We need the standard screw for a children's construction robot. There are seven in each kit, 700,000 a year, so cost matters more than anything but safety.

It passes through 9.5 mm holes and clamps stacks from 5.3 to 9.9 mm thick, some of them soft, against a nut 5 mm thick. The nut's thread is right-handed, 9 mm nominal with a 2.5 mm pitch, and its crest leaves a 7.7 mm opening. A five-year-old turns the screw with a driver that has a 5.3 mm square blade, at up to 0.5 N·m. On soft parts the flat seat is 16.8 mm across at its narrowest, and on the panels it is a raised ring, open inside 14 mm. In one place another part turns 7 mm above the head's seat and must not touch it.

At this quantity the thread has to come straight out of the mould. I mould the screw in PP, split along its axis, with a slide for the socket and core.

The thickest stack and the nut take 14.9 mm. The shank is 16.5 mm long with a 1.2 mm chamfer, so thread reaches 15.3 mm. It starts 2.3 mm below the head, early enough to draw the thinnest stack tight. The root is 7.4 mm, which clears the nut's 7.7 mm crest.

The head is 16 mm across, inside the 16.8 mm seat and lapping the panels' rings by up to 1 mm, and 6.5 mm high, so the part above it clears by 0.5 mm. Its square socket tapers from 5.8 to about 5.45 mm over 5 mm, which leaves the blade's flats a little play. The socket's corners are rounded to only 0.3 mm at the mouth and about 0.13 mm at the floor, because with 0.7 mm at the mouth a sharp-cornered blade would jam 1.8 mm down. Such a blade is 7.5 mm across its corners, and the socket is still 7.6 mm at the floor, so the blade goes all the way in.

A solid 9 mm shank would cool slowly and sink, so it is cored to 4.6 mm. At 0.5 N·m the shear is 500 × 3.7 / 250 = 7.4 MPa, which PP carries.

CAD program (CadQuery, mm):

```python
"""Short bolt."""

import math
import cadquery as cq

THREAD, PITCH, THREAD_DEPTH, FLANK = 9, 2.5, 0.8, 0.45
GROOVE_ROOT = 0.7
DRAFT = 0.6
SEAT_DRAFT, SEAT_RADIUS = 1.6, 6.3  # faces square to the axis of a split mould are shallow cones, and cross z = 0, the seat, at this radius
LEAD_IN = 0.4
HEAD, HEAD_HIGH, HEAD_ROUND = 16, 6.5, 1.4
SOCKET, SOCKET_DEEP, SOCKET_TURN = 5.8, 5, 36
SHORT_SHANK, SHORT_PLAIN = 16.5, 2.3
SHANK_CORE, TIP_WALL, TIP_CHAMFER = 4.6, 2, 1.2


def tan(degrees):
    return math.tan(math.radians(degrees))


def turned(points):
    """A solid from a half section through (r, z), revolved about Z."""
    return cq.Workplane("XZ").polyline(points).close().revolve(360, (0, 0, 0), (0, 1, 0))


def thread_grooves(plain, shank):
    """One turn of groove for each pitch, from plain below the seat out past the tip."""
    r, over = THREAD / 2, 0.2
    root = GROOVE_ROOT / 2
    mouth = root + FLANK * (1 + over / THREAD_DEPTH)
    groove = (
        cq.Workplane("XZ")
        .polyline([(r - THREAD_DEPTH, root), (r + over, mouth), (r + over, -mouth), (r - THREAD_DEPTH, -root)])
        .close()
        .sweep(cq.Wire.makeHelix(PITCH, PITCH, r), isFrenet=True, clean=False)
    )
    return [groove.translate((0, 0, -plain - PITCH * (k + 1))) for k in range(math.ceil((shank - plain) / PITCH + 0.5))]


def seat_cone(r):
    """The height of the head's underside at this radius."""
    return (r - SEAT_RADIUS) * tan(SEAT_DRAFT)


def shank_tip(shank):
    return [(THREAD / 2, TIP_CHAMFER - shank), (THREAD / 2 - TIP_CHAMFER, 0.15 - shank), (0, -shank)]


def core_pin(d, start, end):
    """A blind hole along Z from start down to end, with draft."""
    tip = d / 2 - abs(end - start) * tan(DRAFT)
    return turned([(0, start), (d / 2, start), (tip, end), (0, end)]).edges("<Z").fillet(0.5)


shank = SHORT_SHANK
plain = SHORT_PLAIN

head = [(0, HEAD_HIGH), (HEAD / 2, HEAD_HIGH), (HEAD / 2, seat_cone(HEAD / 2)), (THREAD / 2, seat_cone(THREAD / 2))]
bolt = (
    turned(head + shank_tip(shank))
    .edges(cq.selectors.NearestToPointSelector((0, 0, seat_cone(HEAD / 2))))
    .fillet(LEAD_IN)
    .edges(">Z")
    .fillet(HEAD_ROUND)
)

socket = (
    cq.Workplane("XY", origin=(0, 0, HEAD_HIGH))
    .placeSketch(cq.Sketch().rect(SOCKET, SOCKET).vertices().fillet(0.3))  # a sharp-cornered blade reaches the floor
    .extrude(-SOCKET_DEEP, taper=2)
    .rotate((0, 0, 0), (0, 0, 1), SOCKET_TURN)
)
bolt = bolt.cut(socket).cut(core_pin(SHANK_CORE, HEAD_HIGH - SOCKET_DEEP + 1, TIP_WALL - shank))

for groove in thread_grooves(plain, shank):
    bolt = bolt.cut(groove, clean=False)

result = bolt
```
